One of the robot's hands lifts a full kettle, 1.9 kg, by its handle. This is the tip for one of its two fingers.

X runs outward along the finger from its end pivot, Y across, Z towards the other finger. The finger fills z 0 to 6 and ends at x 42. It has 3.4 mm holes at x 20 and 35, for M3 x 12 screws coming from outside. The handle is a bar 14 mm wide. It crosses at x 89, leaning 17° from Y, towards +X at +Y. Its flank lies at z 5.5 when gripped, with a 1 mm soft pad, 13.5 x 16, in between. The opposite tip needs room beyond z 12.

The kettle's middle is 110 mm from the bar, so it tries to swing in the grip. The arm may arrive 4 mm off. The jaw presses with 48 N, briefly 165. We make 50 a year.

Friction alone would let the kettle swing: its moment is 1.9 x 9.81 x 0.11 = 2.1 N m. So the tip holds the bar by shape, in a groove 14.5 mm wide and 7.5 deep, set at the handle's 17°. Its floor at z 4.5 plus the pad meets the flank at 5.5. The upper 4 mm of each wall flares out by 4 mm, which leads in a bar that stands aside.

The tip is a bar 20 mm wide and 12 thick, from x 12 to 108. A step 6 mm deep, up to x 43, lets it lap over the finger, and two M3 threads run through the 6 mm that remain.

That lap is the weak section. At 165 N it sees 165 x 46 / (20 x 6² / 6) = 63 MPa, far below what 7075-T6 bears. For 50 a year, milling from bar is the plain choice, as the slanted, flared groove has to be cut anyway.

The part in CadQuery (millimetres):

```python
"""Mirrored fingertip."""

import math
import cadquery as cq

LINK_PIVOT = (13, 64)
LINK_L = 60
FINGER_L = 42
FINGER_T = 6
TIP_T = 6
TIP_W = 20
TIP_START = 12
TIP_SCREWS = (20, 35)
STRAIGHT_TIP = 108
HANDLE_W, HANDLE_AT, KETTLE_PITCH, GROOVE_W, GROOVE_DEPTH, GROOVE_FLARE = 20, 213, 17, 14.5, 7.5, 4
OPENING = {"left": HANDLE_W - 2 * GROOVE_DEPTH}

JAW_T = FINGER_T + TIP_T
GROOVE = (HANDLE_AT - LINK_PIVOT[1] - math.sqrt(LINK_L ** 2 - OPENING["left"] ** 2 / 4), 0, JAW_T - GROOVE_DEPTH)


def make_straight_fingertip():
    """The groove's flare finds a handle that stands 4 mm aside. Its walls take the full kettle's moment; the pad on its floor takes the weight."""
    side = [(GROOVE_W / 2, 0), (GROOVE_W / 2, GROOVE_DEPTH - GROOVE_FLARE), (GROOVE_W / 2 + GROOVE_FLARE, GROOVE_DEPTH)]
    groove = (
        cq.Workplane("XZ")
        .polyline([*side, *((-x, z) for x, z in reversed(side))])
        .close()
        .extrude(TIP_W, both=True)
        .rotate((0, 0, 0), (0, 0, 1), KETTLE_PITCH)
        .translate(GROOVE)
    )
    finger = cq.Workplane("XY").box(FINGER_L + 1, TIP_W, FINGER_T, centered=(False, True, False))
    return (
        cq.Workplane("XY")
        .center((TIP_START + STRAIGHT_TIP) / 2, 0)
        .rect(STRAIGHT_TIP - TIP_START, TIP_W)
        .extrude(JAW_T)
        .edges("|Z")
        .fillet(2)
        .cut(finger)
        .cut(groove)
        .faces(">Z")
        .workplane(origin=(0, 0, JAW_T))
        .pushPoints([(x, 0) for x in TIP_SCREWS])
        .hole(3, TIP_T)
    )


tip = make_straight_fingertip()
result = tip.mirror("XZ")
```
